The turning top of a drone's rotor motor links magnet ring, shaft and propeller. Datum: the ring's top face, z up. The steel ring is 150 mm outside and 144 mm inside. Magnets line it from z = -4 down, in to 68.6 mm radius. The shaft is 17 mm, with a 22 mm head that bears down at z = 25, where the propeller sits on four M5 screws on a 28 mm square. The upper bearing's inner ring ends at z = 0. The windings also reach z = 0, out to 66 mm radius; the stator's iron, 68 mm in radius, ends at z = -4. A cooling fan sits at z = 9 on three M3 screws at 60 mm radius, and needs air from below. Peak torque is 30 N m, thrust 441 N, speed 2,150 rpm, in rain and spray. 20,000 a year.

Hub, spokes and rim in one piece, 20,000 times a year, suit die casting in A380. Only the faces that set concentricity are then turned, in one chucking: the magnet spigot with its shoulder, the hub's face and the bore.

The spigot is 143.95 mm and 3 mm long, which centres the ring for bonding and stays 1 mm above the magnets and the stator's iron. 30 N m shears that bond with only 0.3 MPa. The bore is 16.96 mm, a press fit on the shaft. Thrust passes to the shaft's head, so the press fit needn't carry it.

Six windows let the air up to the fan. Between them stand spokes 11.4 mm wide and 3.5 mm thick. Even if the rim gave no support, 30 N m would bend them at under 40 MPa. The propeller's threads stand in four bosses, 16 mm tall and joined to the hub by ribs.

The part in FreeCAD (millimetres):

```python
"""Motor bell. The magnet ring's top face, the brief's datum, lies here at z = 46 (BELL_Z)."""

import math
import FreeCAD as App
import Part
from FreeCAD import Vector

DRAFT = 1
CAST_DRAFT = 2
PITCH = {3: 0.5, 4: 0.7, 5: 0.8, 6: 1, 8: 1.25}  # ISO 261 coarse
MOTOR_D = 150
YOKE_BORE = 144
SHAFT_D = 17
BEARING_W = 10
BEARINGS_Z = (13, 36)
BELL_Z = 46
BELL_WEB_Z = 53
BELL_TOP = 55
PROP_Z = 71
FAN_SCREW_R = 60
PROP_SCREWS = (28, 28)
UP = Vector(0, 0, 1)
SIDES = (-1, 1)


def sin(degrees):
    return math.sin(math.radians(degrees))


def cos(degrees):
    return math.cos(math.radians(degrees))


def tan(degrees):
    return math.tan(math.radians(degrees))


def corners(size, at=(0, 0)):
    return [(at[0] + i * size[0] / 2, at[1] + j * size[1] / 2) for i in SIDES for j in SIDES]


def around(radius, count, start=0):
    return [(radius * cos(start + 360 * k / count), radius * sin(start + 360 * k / count)) for k in range(count)]


def rect(w, h, at=(0, 0)):
    x, y = at
    return [(x - w / 2, y - h / 2), (x + w / 2, y - h / 2), (x + w / 2, y + h / 2), (x - w / 2, y + h / 2)]


def outline(points, z, r=0, inset=0):
    """A convex, counterclockwise polygon, drawn in by inset, with its corners rounded."""
    points = [Vector(x, y, z) for x, y in points]
    normals = [Vector(b.y - a.y, a.x - b.x, 0).normalize() for a, b in zip(points, points[1:] + points[:1])]
    miters = [(normals[i - 1] + normals[i]) * (1 / (1 + normals[i - 1].dot(normals[i]))) for i in range(len(points))]
    if not r:
        inner = [p - m * inset for p, m in zip(points, miters)]
        return Part.makePolygon(inner + inner[:1])
    arcs = []
    for i, (p, m) in enumerate(zip(points, miters)):
        centre = p - m * r
        middle = Vector(m).normalize()
        arcs.append([centre + n * (r - inset) for n in (normals[i - 1], middle, normals[i])])
    edges = []
    for arc, following in zip(arcs, arcs[1:] + arcs[:1]):
        edges.append(Part.Arc(*arc).toShape())
        edges.append(Part.LineSegment(arc[2], following[0]).toShape())
    return Part.Wire(edges)


def pad(points, z0, z1, draft, r=0):
    """A polygon's prism from z0 to z1; it narrows toward z1."""
    return Part.makeLoft([outline(points, z0, r), outline(points, z1, r, abs(z1 - z0) * tan(draft))], True, True)


def boss(d, at, z0, z1, draft):
    """A round pad from z0 to z1; it narrows toward z1."""
    height = abs(z1 - z0)
    return Part.makeCone(d / 2, d / 2 - height * tan(draft), height, Vector(at[0], at[1], z0), Vector(0, 0, z1 - z0))


def parted(points, z0, parting, z1, draft):
    """A pad with draft both ways from a parting."""
    return [pad(points, parting, z0, draft), pad(points, parting, z1, draft)]


def window(points, z0, parting, z1, draft, r=0):
    """An opening that narrows from both faces to a parting."""
    reach = max(parting - z0, z1 - parting)
    return [pad(points, parting - reach, parting, draft, r), pad(points, parting + reach, parting, draft, r)]


def turned(profile):
    """Revolves (radius, height) points about the z axis."""
    points = [Vector(r, 0, z) for r, z in profile]
    face = Part.Face(Part.makePolygon(points + points[:1]))
    return Part.makeSolid(face.revolve(Vector(0, 0, 0), UP, 360))


def tapped(at, size, tap_depth):
    """A hole drilled down with its 118 degree point; thread plain, at the major diameter."""
    r = round(size - PITCH[size], 1) / 2
    depth = tap_depth + 3 * PITCH[size]
    bit = turned([(0, 0.5), (0, -depth - r / tan(59)), (r, -depth), (r, -tap_depth), (size / 2, -tap_depth), (size / 2, 0.5)])
    return bit.translated(Vector(*at))


SPIGOT_D = YOKE_BORE - 0.05
SPIGOT_L = 3
BELL_BORE = SHAFT_D - 0.04
STOCK, GATE_LAND = 0.4, 24  # left on cast faces that are turned; a flat on the rim for the gate
TOWER_TOP = BEARINGS_Z[1] + BEARING_W
HUB_Z = TOWER_TOP + 0.1
BELL_HOLES = [*[tapped((x, y, PROP_Z), 5, 13) for x, y in corners(PROP_SCREWS)], *[tapped((x, y, BELL_TOP), 3, 5) for x, y in around(FAN_SCREW_R, 3, 90)]]
raw = False

spigot, rim, web, bore = YOKE_BORE / 2, MOTOR_D / 2, BELL_WEB_Z, SHAFT_D / 2
bell = turned([(0, HUB_Z - STOCK), (11.2, HUB_Z - STOCK), (12, web - 1.5), (spigot - 3, web - 1.5), (spigot - 2.4, BELL_Z - SPIGOT_L), (spigot + STOCK, BELL_Z - SPIGOT_L), (spigot + 0.6, BELL_Z - STOCK),
               (rim - 0.3, BELL_Z - STOCK), (rim, web), (rim - 2, BELL_TOP), (13, BELL_TOP), (12.4, PROP_Z), (0, PROP_Z)])
pads = parted(rect(2, GATE_LAND, (rim - 0.9, 0)), web - 1.6, web, web + 0.4, DRAFT)
pads += [boss(10, at, BELL_TOP, PROP_Z, CAST_DRAFT) for at in corners(PROP_SCREWS)]
for angle in (45, 135):
    pads.append(pad(rect(36, 4), BELL_TOP, PROP_Z - 1, 3).rotated(Vector(0, 0, 0), UP, angle))
bell = bell.fuse(pads).removeSplitter()

for k in range(6):
    for tool in window([(27, -9), (60, -28), (67, 0), (60, 28), (27, 9)], web - 1.5, web, BELL_TOP, 4, 5):
        bell = bell.cut(tool.rotated(Vector(0, 0, 0), UP, 60 * k))
parting = (HUB_Z + PROP_Z) / 2
reach = parting - (HUB_Z - STOCK)
for z in (parting - reach, parting + reach):
    bell = bell.cut(boss(SHAFT_D - 0.5, (0, 0), z, parting, 3))

if not raw:
    ring = Part.makeCylinder(MOTOR_D / 2 + 1, 4, Vector(0, 0, BELL_Z - 4))
    ring = ring.cut(Part.makeCylinder(SPIGOT_D / 2, 6, Vector(0, 0, BELL_Z - 5)))
    bell = bell.cut(ring)
    bell = bell.cut(turned([(0, HUB_Z - 1), (14, HUB_Z - 1), (14, HUB_Z), (bore + 0.4, HUB_Z), (BELL_BORE / 2, HUB_Z + 0.4), (BELL_BORE / 2, PROP_Z), (0, PROP_Z)]))
    for hole in BELL_HOLES:
        bell = bell.cut(hole)

result = bell.removeSplitter()
Part.show(result)
```
